A battery drawer is sometimes slammed shut. Two rubber buffers catch it, and each needs a fixed stop on the vehicle's 3 mm steel deck.

The buffer is 20 mm in diameter and has an M6 stud 18 mm long. Its axis is level, 16 mm above the deck, and points at the drawer. The fitter must be able to set the buffer in or out by a few millimetres and lock it with a nut behind.

A hard slam puts 720 N on the pair, so 360 N on each stop, along the axis. To one side, a power socket stands 16 mm from the axis. It works indoors. We need 240 a year.

The load is a push at 16 mm above the deck, so the stop is a short upright plate, welded along its lower edge. It is laser cut from 5 mm S235.

At the foot, 360 N x 16 mm gives 5.8 N m. A section 24 mm wide and 5 mm thick has 100 mm³ of bending resistance, which makes 58 MPa against a yield of 235.

The same thickness holds five turns of an M6 thread. The stud can therefore be screwed in or out to set the buffer, and a nut locks it. The width of 24 mm is a little more than the buffer's and stays 4 mm clear of the socket. The plate rises 12 mm above the axis, and its two upper corners are rounded to 3 mm.

The model, in build123d:

```python
"""Drawer stop. It is welded to the deck, and a buffer is set in its thread. Origin on the buffer's axis, in the face toward the drawer; Y points up from the deck."""

from build123d import *

PLATE = 3
DECK = 142  # top of the deck, above the floor
BUFFER_STUD = (6, 18, 1.5)
STOP_PLATE, BUFFER_Z = (24, 28, 5), DECK + 16


def pierce(places, d, deep=2 * PLATE):
    """Holes through the wall at each place, along its Z."""
    with Locations(*places):
        Cylinder(d / 2, 2 * deep, mode=Mode.SUBTRACT)


wide, high, t = STOP_PLATE
with BuildPart() as stop:
    with BuildSketch():
        with Locations((0, DECK - BUFFER_Z)):
            Rectangle(wide, high, align=(Align.CENTER, Align.MIN))
        fillet(vertices().group_by(Axis.Y)[-1], 3)
    extrude(amount=t)
    pierce([Pos()], BUFFER_STUD[0])

result = stop.part
```
